The soft ring on which a gas valve's steel diaphragm shuts. Heights are from the floor of its pocket, in mm.
- Pocket: diameter 7.8, in steel, with a 4.0 gas passage rising through the floor.
- Retention: a steel lip, 0.5 thick and 0.45 high, is bent inward over the ring from height 2.1. It must stay below the sealing face.
- Diaphragm when shut: a sphere of radius 45, bulging down, its lowest point on the axis at height 2.86. It presses with up to 370 N.
- The ring must also seal against the pocket floor.
- Gas: dry nitrogen, chlorine and hydrogen chloride, vacuum to 17 bar, -23 to 65 °C.
- Yearly need: 8,000.

PCTFE resists dry chlorine and hydrogen chloride, and is soft enough to seal against polished steel. The ring is turned from rod, with each sealing face finished in its own chucking.

The land runs from diameter 5 to 7, an area of 18.8 mm². At 370 N that is 20 MPa, roughly half the plastic's yield. Its inner edge lies 0.07 lower than its outer one, so it follows the R45 sphere and the whole width bears. The outer edge comes at height 3.0.

Outside, the ring is 7.88 across, a press fit of 0.08 in the pocket. From height 2.1 it tapers in to the land, which gives the bent lip a shoulder to hold and keeps it 0.45 below the land's edge. The 4.0 bore matches the passage and flares to 5 at the top.

CAD program (build123d, mm):

```python
"""Seat."""

from build123d import *

EDGE = 0.3  # broken edge
ORIFICE = 4
SEAT_D, SEAT_H, SEAT_SHOULDER, SEAT_TIGHT, LAND_ID, LAND_OD = 7.8, 3, 2.1, 0.08, 5, 7  # 20 MPa on the land at most
CROWN_R = 45  # sphere of the shut diaphragm
LAND_DISH = (LAND_OD**2 - LAND_ID**2) / (8 * CROWN_R)  # the land follows that sphere


def section(corners):
    """Half the section of a round piece, from corners (r, z) or (r, z, radius)."""
    with BuildSketch(Plane.XZ) as half:
        with BuildLine():
            Polyline(*[corner[:2] for corner in corners], close=True)
        make_face()
        for r, z, radius in (corner for corner in corners if len(corner) == 3):
            fillet(half.vertices().sort_by_distance((r, z, 0))[0], radius)
    return half.sketch


SEAT_R = (SEAT_D + SEAT_TIGHT) / 2
SEAT_OUTSIDE = [(SEAT_R - EDGE, 0), (SEAT_R, EDGE), (SEAT_R, SEAT_SHOULDER), (LAND_OD / 2, SEAT_H)]
SEAT_INSIDE = [(ORIFICE / 2, 0), (ORIFICE / 2, SEAT_H - (LAND_ID - ORIFICE) / 2), (LAND_ID / 2, SEAT_H - LAND_DISH)]

with BuildPart() as seat:
    revolve(section(SEAT_OUTSIDE + SEAT_INSIDE[::-1]), Axis.Z)

result = seat.part
```
